Design the frame of a plug-in fibre transceiver; everything else hangs on it. Measure in mm from the nose's front, the shell's underside and the middle plane.

- Two LC plugs: axes ±3.125, 4.45 up; catch at 3.4, ferrule stop at 13.3.
- Optical barrels, 6.2 across, enter from behind. Their 3.92 necks sit at 14.1 to 14.9. A 0.8 plate, fitted from below just ahead, passes on 6 N from each.
- Card: 12 wide, upper face at 3.25, rear shoulders at 42.85, M1.6 screw at 35.
- Latch pivots: 1.3 across, at 5.7, 0.69 below, reaching ±6.4; 90 N rearwards. The latch's arm, 4.2 wide, runs back to 13.1 and swings up to 2.3.
- Handle wire: 0.8, turning at 2.0, 0.45 below. Its 2.3 sleeve rests on top at 2.95 and must click there.
- Cage stop at 8.0. Behind it a 0.15 sheet shell, 13.4 x 8.5 outside, slides on to 55.5; its lock tabs need a face at 42.9. Behind 23.6 its top is open, with the edges turned down to 7.45 at ±5.0.

Heat 0.5 W, case 85 °C, 500,000 a year.

Strength at the hooks, heat and thin walls at this volume point to hot-chamber zinc die casting, nickel plated. The roof over the barrels is only 0.6 mm.

Bays, barrel holes and latch hooks all open forwards, so one slide forms them. The hooks can be open because the 90 N pulls rearwards, into lugs 1.6 mm deep. The lugs' rear faces are also the cage stop.

The bulkhead is 0.8 mm thick with 4.0 mm holes, which leave the necks 0.08 mm of play. A slot just ahead of it takes the plate from below.

Behind the bulkhead the sides stop at 5.8 mm height, leaving the card's space to the sheet. Four seats and a tapped boss carry the card. Two pillars at 42.9 mm stop its shoulders and face the lock tabs; a bevel lets the tabs swing in.

The handle's forks are cast open downwards, and their tips are leaned in 0.15 mm after fitting. A ridge of 0.3 mm radius along the nose's top edge gives the click.

CAD program (FreeCAD, mm):

```python
"""Body."""

import FreeCAD as App
import Part
from FreeCAD import Vector
from math import atan2, cos, radians, tan

WIDTH, HEIGHT = 13.4, 8.5
STOP = 8.0
REAR = STOP + 47.5
CARD_T = 1.0
CARD_Z = 2.25
PORT_X, PORT_Z = 6.25 / 2, 4.45
PORT, PORT_R, BAY_DRAFT = 4.77, 0.3, 0.25  # plated, it is 4.75 at the mouth and 4.65 at the plug's front
EAR_W, WINDOW_W, LEVER_W = 4.55, 4.6, 2.8
CATCH = 3.4
SHEET = 0.15
BEND_R = 0.6
PLAY = 0.05
VEE_END = (5.9, 22.9)
LIP_X, LIP_H = 5.0, 1.05
DRAFT, CORE_DRAFT, PARTING = 0.5, 1.5, 7.9
NOSE_W, NOSE_L, SCOOP_R, LAND_END, WINDOW_END = 13.7, 6.8, 1.8, 8.6, 5.9
INSIDE_W, TOP, BOTTOM = WIDTH - 2 * (SHEET + PLAY), HEIGHT - SHEET - PLAY, SHEET + PLAY
BODY_END = REAR - 0.4
RIDGE_R = 0.3  # along the nose's top edge: the grip snaps over it with about 4 N, and the legs then rest on it
RELIEF, RELIEF_END = 0.2, 12.8  # room for the cover's sides to spring in with their fingers
ARROW_Y, ARROW_R, ARROW_DEPTH = 7.4, 0.9, 0.15
GROOVE_X, GROOVE_Z = (LIP_X - 0.3, LIP_X + 0.55), HEIGHT - LIP_H - 0.1
BULKHEAD_Y, NECK_D = (14.1, 14.9), 4.0
ENTRY, ENTRY_DROP = (2.5, 3.2), 0.45  # a barrel goes in low for the length of its nose, so that the roof behind stays thick
RETAINER_W = 11.5
RETAINER_T = 0.8
RETAINER_TOP = 5.7
SLOT_Y = BULKHEAD_Y[0] - RETAINER_T - PLAY, BULKHEAD_Y[0]
CHANNEL_W, CHANNEL_FRONT, CHANNEL_TOP = 4.4, 4.0, 2.7
LEVER_END, LEVER_TOP = 11.0, 7.6
RIM_Z, ROOF_Z, POCKET_W, POCKET_Y = 5.8, 7.3, 8.4, (25.3, BODY_END - 1)
PILLAR_X, PILLAR_Y, SEATS_Y = 5.2, (42.9, 44.1), [(25.5, 26.9), (41.7, 43.5)]
PILLAR_BEVEL = (0.5, 0.2)  # across and along: the lock tab's tip swings in past it, and then bears on it end on
SCREW_Y, BOSS_D, TAP_DEPTH, DRILL_D, DRILL_DEPTH = 35.0, 3.6, 3.55, 1.25, 4.1
SCREW_D = 1.6
LUG_X, LUG_H, LUG_CHAMFER, TOE_X, TOE_FRONT = (4.9, 6.4), 2.0, 1.0, 5.5, 5.3
PILLAR_Z, FORK_H, TOOTH, CHEEK_X = 0.45, 1.5, 0.7, 3.35
EYE_PLAY, STAKE = 0.08, 0.15  # the tips of a fork lean in by STAKE, clear of the wire
WIRE = 0.8
BAIL_AXIS = (2.0, -WIRE / 2 - PLAY)
BAIL_FORK_X = (4.0, 5.4)
PIVOT_D = 1.3
PIVOT = (5.7, -(PIVOT_D + EYE_PLAY) / 2)
BARREL_D = 6.2
BARREL_END = 18.9
FILM = 0.1
TOP_LABEL_Y = (17.8, 53.3)


def both(half):
    return -half, half


def span(pair):
    return abs(pair[1] - pair[0])


def mid(pair):
    return sum(pair) / 2


def block(xs, ys, zs, draft=0):
    """A block that narrows from the first height to the second."""
    x, y, height = span(xs) / 2, span(ys) / 2, span(zs)
    inset = height * tan(radians(draft))
    wedge = Part.makeWedge(-x, 0, -y, inset - y, inset - x, x, height, y, y - inset, x - inset)
    turn = 90 if zs[1] > zs[0] else -90
    wedge.Placement = App.Placement(Vector(mid(xs), mid(ys), zs[0]), App.Rotation(Vector(1, 0, 0), turn))
    return wedge


def polygon(points):
    return Part.makePolygon(points + points[:1])


def prism(points, along):
    return Part.Face(polygon(points)).extrude(along)


def rounded_rect(width, height, radius, z):
    x, y = width / 2, height / 2
    cx, cy = x - radius, y - radius
    up = Vector(0, 0, 1)
    return Part.Wire([
        Part.makeLine(Vector(x, -cy, z), Vector(x, cy, z)),
        Part.makeCircle(radius, Vector(cx, cy, z), up, 0, 90),
        Part.makeLine(Vector(cx, y, z), Vector(-cx, y, z)),
        Part.makeCircle(radius, Vector(-cx, cy, z), up, 90, 180),
        Part.makeLine(Vector(-x, cy, z), Vector(-x, -cy, z)),
        Part.makeCircle(radius, Vector(-cx, -cy, z), up, 180, 270),
        Part.makeLine(Vector(-cx, -y, z), Vector(cx, -y, z)),
        Part.makeCircle(radius, Vector(cx, -cy, z), up, 270, 360),
    ])


def bay():
    """The right LC bay as the die's slide leaves it: port, way for the plug's ears, way for its lever, seat for the barrel."""
    part = Part.makeCylinder(NECK_D / 2, span(BULKHEAD_Y), Vector(PORT_X, BULKHEAD_Y[0], PORT_Z), Vector(0, 1, 0))
    for width, zs, depth in [(PORT, (PORT_Z - PORT / 2, PORT_Z + PORT / 2), BULKHEAD_Y[0]), (EAR_W, (PORT_Z, PARTING), WINDOW_END),
                             (LEVER_W, (PORT_Z, HEIGHT + 1), CATCH + PLAY), (LEVER_W, (PORT_Z, LEVER_TOP), LEVER_END)]:
        inset = depth * tan(radians(BAY_DRAFT))
        mouth = rounded_rect(width, span(zs), PORT_R, 0)
        bottom = rounded_rect(width - 2 * inset, span(zs) - 2 * inset, PORT_R - inset, depth)
        way = Part.makeLoft([mouth, bottom], True, True)
        way.Placement = App.Placement(Vector(PORT_X, 0, mid(zs)), App.Rotation(Vector(1, 0, 0), -90))
        part = part.fuse(way)
    return part


def window():
    return block([PORT_X + x for x in both(WINDOW_W / 2)], (CATCH, WINDOW_END), (HEIGHT, LEVER_TOP), DRAFT)


def groove():
    return block(GROOVE_X, (VEE_END[1], REAR), (TOP, GROOVE_Z), CORE_DRAFT)


def scoop():
    return Part.makeCylinder(SCOOP_R, NOSE_W + 2, Vector(-NOSE_W / 2 - 1, 0, HEIGHT), Vector(1, 0, 0))


def profile(x, points, width):
    """A profile in y and z, extruded to the right from x."""
    return prism([Vector(x, y, z) for y, z in points], Vector(width, 0, 0))


staked = True

half, seat, neck = INSIDE_W / 2, CARD_Z + CARD_T, NOSE_L - 0.5

# Nose, neck and roof, drafted from the parting line
throat = block(both(half), (neck, BULKHEAD_Y[1] + 0.1), (PARTING, BOTTOM), DRAFT)
bends = [e for e in throat.Edges if abs(e.CenterOfMass.z - BOTTOM) < 0.01 and e.BoundBox.XLength < 0.01]
body = (
    block(both(NOSE_W / 2), (0, NOSE_L), (PARTING, 0), DRAFT)
    .fuse(block(both(NOSE_W / 2), (0, NOSE_L), (PARTING, HEIGHT), DRAFT))
    .fuse(throat.makeFillet(BEND_R, bends))
    .fuse(block(both(half), (neck, BODY_END), (PARTING, RIM_Z), DRAFT))
)
for top, end in (HEIGHT, LAND_END), (TOP, BODY_END):
    shoulder = half - (top - PARTING)
    section = [(-half, PARTING), (half, PARTING), (shoulder, top), (-shoulder, top)]
    body = body.fuse(prism([Vector(x, neck, z) for x, z in section], Vector(0, end - neck, 0)))
for z in 0, HEIGHT:
    spread = abs(PARTING - z) * tan(radians(DRAFT))
    body = body.cut(block((half - RELIEF - spread, WIDTH + spread), (LAND_END + 0.2 - spread, RELIEF_END + spread), (z, PARTING), DRAFT))

# Top: label recess, groove for the cover's lip, ridge and scoop for the bail
body = body.cut(block(both(GROOVE_X[1]), (TOP_LABEL_Y[0] - 0.2, REAR), (TOP, TOP - FILM))).cut(groove()).cut(scoop())
ridge_x = PLAY - NOSE_W / 2
ridge_start = Vector(ridge_x, SCOOP_R, HEIGHT)
ridge_end = Vector(ridge_x, SCOOP_R + 2 * RIDGE_R, HEIGHT)
ridge_arc = Part.Arc(ridge_start, Vector(ridge_x, SCOOP_R + RIDGE_R, HEIGHT + RIDGE_R), ridge_end).toShape()
ridge = Part.Face(Part.Wire([ridge_arc, Part.makeLine(ridge_end, ridge_start)])).extrude(Vector(NOSE_W - 2 * PLAY, 0, 0))
body = body.fuse(ridge)

# LC bay, and the window whose front edge is the plug's catch
body = body.cut(bay()).cut(window())

# Underside: channel for the latch, slot for the retainer, face and cradle for the barrel, pocket over the board
body = body.cut(block(both(CHANNEL_W / 2), (CHANNEL_FRONT, mid(SLOT_Y)), (0, CHANNEL_TOP), DRAFT))
for front, back, top, width in (*SLOT_Y, RETAINER_TOP, RETAINER_W), (BULKHEAD_Y[1], POCKET_Y[0], RIM_Z, 2 * WIDTH):
    lean = top * tan(radians(DRAFT))
    body = body.cut(profile(0, [(front - lean, 0), (back + lean, 0), (back, top), (front, top)], width / 2))
for z, end in (PORT_Z, BARREL_END + ENTRY[0] + 0.2), (PORT_Z - ENTRY_DROP, POCKET_Y[0] + PLAY):
    body = body.cut(
        Part.makeCylinder(BARREL_D / 2 + PLAY, end - BULKHEAD_Y[1], Vector(PORT_X, end, z), Vector(0, -1, 0))
    )
body = body.cut(block(both(POCKET_W / 2), POCKET_Y, (RIM_Z, ROOF_Z), CORE_DRAFT))

# Seats for the board, and the pillar that the lock tab bears on
flank, (front, back) = half - 0.02, PILLAR_Y
for ys in SEATS_Y:
    body = body.fuse(block((PILLAR_X, flank), ys, (RIM_Z, seat), DRAFT))
outline = [(PILLAR_X, front), (flank - PILLAR_BEVEL[0], front), (flank, front + PILLAR_BEVEL[1]), (flank, back), (PILLAR_X, back)]
inset = (RIM_Z - PILLAR_Z) * tan(radians(DRAFT))
bevel = atan2(PILLAR_BEVEL[1], PILLAR_BEVEL[0])
shifts = [(inset, inset), (-inset * tan(bevel / 2), inset), (-inset, inset * tan(radians(45) - bevel / 2)), (-inset, -inset), (inset, -inset)]
pillar_root = polygon([Vector(x, y, RIM_Z) for x, y in outline])
pillar_tip = polygon([Vector(x + dx, y + dy, PILLAR_Z) for (x, y), (dx, dy) in zip(outline, shifts)])
body = body.fuse(Part.makeLoft([pillar_root, pillar_tip], True, True))

# The lug stops on the cage. With its cheek and toe it is a hook, open to the front, that takes the latch's pull
back, under = PIVOT[0] + (PIVOT_D + EYE_PLAY) / 2, -PIVOT_D - EYE_PLAY
lug = [(back, 1), (back, -LUG_H), (STOP - LUG_CHAMFER, -LUG_H), (STOP, LUG_CHAMFER - LUG_H), (STOP, 1)]
toe = [(back, under), (TOE_FRONT, under), (TOE_FRONT, under - 0.4), (back - 0.3, -LUG_H), (back, -LUG_H)]
body = (
    body.fuse(block((CHEEK_X, LUG_X[0]), (back, STOP - 0.2), (1, -FORK_H)))
    .fuse(profile(LUG_X[0], lug, span(LUG_X)))
    .fuse(profile(TOE_X, toe, LUG_X[1] - TOE_X))
)

# The bail's fork is cast open; its tips are bent in after fitting, and only keep the wire from dropping
eye, lean, root, tip = (WIRE + EYE_PLAY) / 2, STAKE * staked, -BAIL_AXIS[1], -FORK_H - BAIL_AXIS[1]
prong = [(eye, 0), (eye - lean, tip), (eye - lean + TOOTH - PLAY, tip), (eye + TOOTH, 0), (eye + TOOTH + PLAY, root)]
fork_outline = prong + [(-y, z) for y, z in reversed(prong)]
fork = profile(
    BAIL_FORK_X[0], [(BAIL_AXIS[0] + y, BAIL_AXIS[1] + z) for y, z in fork_outline], span(BAIL_FORK_X)
).cut(Part.makeCylinder(eye, span(BAIL_FORK_X), Vector(BAIL_FORK_X[1], *BAIL_AXIS), Vector(-1, 0, 0)))
body = body.fuse(fork)

body = body.common(block((0, WIDTH), (-1, REAR), (-HEIGHT, 2 * HEIGHT)))
body = body.fuse(body.mirror(Vector(0, 0, 0), Vector(1, 0, 0))).removeSplitter()

# Arrows: light goes out on the left and in on the right
for side in (-1, 1):
    x, y, base = side * PORT_X, ARROW_Y - side * ARROW_R / 4, ARROW_R * cos(radians(30))
    arrow = [(0, side * ARROW_R), (-base, -side * ARROW_R / 2), (base, -side * ARROW_R / 2)]
    body = body.cut(prism([Vector(x + dx, y + dy, HEIGHT) for dx, dy in arrow], Vector(0, 0, -ARROW_DEPTH)))

# Boss for the board's screw
boss_h = ROOF_Z - seat
boss = Part.makeCone(
    BOSS_D / 2, BOSS_D / 2 - boss_h * tan(radians(CORE_DRAFT)), boss_h,
    Vector(0, SCREW_Y, ROOF_Z), Vector(0, 0, -1),
)
body = (
    body.fuse(boss)
    .cut(Part.makeCylinder(SCREW_D / 2, TAP_DEPTH, Vector(0, SCREW_Y, seat)))
    .cut(Part.makeCylinder(DRILL_D / 2, DRILL_DEPTH, Vector(0, SCREW_Y, seat)))
)

result = body
Part.show(result)
```
